A hot-air engine model has one of these wheels at each end of its shaft, so 20,000 are made a year. The shaft is 3.99 mm thick, with a flat 0.4 mm deep and 5 mm long centred 10 mm from its middle, for an M3 set screw. A bearing's inner ring, 5.2 mm outside, ends 4.6 mm from the shaft's middle. The wheel must stop 0.1 mm short of it and not touch the 9.2 mm outer flange beside it. Opposite the flat, a 2 mm hardened pin stands 4 mm out of the wheel at 5 mm radius. It drives a 0.8 mm thick rod, centred 15.5 mm from the shaft's middle, with 4 N. At 1,000 rpm each wheel should store at least 0.033 J. Keep it within 70 mm across, and let an assembled wheel be tightened with a plain key.

Energy per gram is best at the rim, so the wheel is a heavy rim on a thin web. The rim is 55 mm outside, 47 mm inside and 8 mm wide, and has 9.1 x 10⁻⁶ kg m². At 1,000 rpm that stores 0.05 J. The web is 1.5 mm thick with four 15 mm windows.

It is turned from 6061 aluminium bar, with the recesses, windows and pin hole milled, and is left bright.

The hub is 15 mm across and ends 0.3 mm short of the connecting rod. A boss 5 mm across reaches toward the bearing and can meet only its inner ring. The pin's hole is 6 mm deep with a flat floor, which sets a 10 mm pin at the right height, and a 1 mm vent lets air out as it is pressed in.

The set screw lies opposite the pin. A 3.5 mm hole through the rim, in line with one window, admits screw and key.

The part in OpenSCAD (millimetres):

```openscad
// Flywheel. The crank pin stands at +X on the outer face, +Z; the set screw lies opposite.
//
// The origin lies on the shaft's axis, 10 mm out from the shaft's middle.

$fn = 96;

EYE_W = 8;
BEARING_BORE = 4;
BEARING_FLANGE_W = 0.6;
WHEEL_D = 55;
RIM_W = 8;
RIM_BORE = 47;
WEB_T = 1.5;
WHEEL_Y = 10;
HUB_D = 15;
HUB_OUT = 4.8;
WHEEL_EDGE = 0.4;
WINDOWS = 4;
WINDOW_D = 15;
WINDOW_CIRCLE = 31;
THROW = 5;
KEY_HOLE_D = 3.5;
GRUB_D = 3;
BOSS_D = 5;
END_PLAY = 0.2;  // the boss meets the bearing's inner ring only
PIN_D = 2;
CRANK_PIN_OUT = 4;
CRANK_PIN_L = 10;
VENT_D = 1;
LEAD_IN = 0.2;
BOSS_END = WHEEL_Y - EYE_W / 2 - BEARING_FLANGE_W - END_PLAY / 2;
CRANK_PIN_IN = CRANK_PIN_L - CRANK_PIN_OUT;

WHEEL_FN = 192;
eps = 0.01;

module rim() {
    wall = (WHEEL_D - RIM_BORE) / 2;
    rotate_extrude($fn = WHEEL_FN)
        translate([(WHEEL_D + RIM_BORE) / 4, 0])
            hull() {
                square([wall - 2 * WHEEL_EDGE, RIM_W], center = true);
                square([wall, RIM_W - 2 * WHEEL_EDGE], center = true);
            }
}

module hub() {
    hull() {
        cylinder(h = 2 * HUB_OUT, d = HUB_D - 2 * WHEEL_EDGE, center = true);
        cylinder(h = 2 * (HUB_OUT - WHEEL_EDGE), d = HUB_D, center = true);
    }
}

// Chamfer cutter for a hole of diameter d that opens at z = 0
module lead_in(d) {
    translate([0, 0, -LEAD_IN])
        cylinder(h = LEAD_IN + eps, d1 = d, d2 = d + 2 * (LEAD_IN + eps));
}

module window() {
    cylinder(h = WEB_T + 2 * eps, d = WINDOW_D, center = true);
    for (side = [0, 1])
        mirror([0, 0, side])
            translate([0, 0, WEB_T / 2])
                lead_in(WINDOW_D);
}

module web() {
    difference() {
        cylinder(h = WEB_T, d = RIM_BORE + 2 * eps, center = true, $fn = WHEEL_FN);
        for (i = [0 : WINDOWS - 1])
            rotate([0, 0, i * 360 / WINDOWS])
                translate([WINDOW_CIRCLE / 2, 0, 0])
                    window();
    }
}

module boss() {
    translate([0, 0, -BOSS_END])
        cylinder(h = BOSS_END, d = BOSS_D);
}

// Hole down from z = 0, with a lead-in
module csk_hole(d, depth) {
    translate([0, 0, -depth])
        cylinder(h = depth + eps, d = d);
    lead_in(d);
}

module set_screw() {
    translate([-WHEEL_D / 2, 0, 0])
        rotate([0, 90, 0])
            translate([0, 0, -eps]) {
                cylinder(h = WHEEL_D / 2 + eps, d = GRUB_D);
                cylinder(h = (WHEEL_D - WINDOW_CIRCLE) / 2 + eps, d = KEY_HOLE_D);
            }
}

module wheel() {
    through = HUB_OUT + BOSS_END + eps;
    difference() {
        union() {
            rim();
            web();
            hub();
            boss();
        }
        translate([0, 0, HUB_OUT]) {
            csk_hole(BEARING_BORE, through);
            translate([THROW, 0, 0]) {
                csk_hole(PIN_D, CRANK_PIN_IN);
                translate([0, 0, -through])
                    cylinder(h = through + eps, d = VENT_D);
            }
        }
        set_screw();
    }
}

wheel();
```
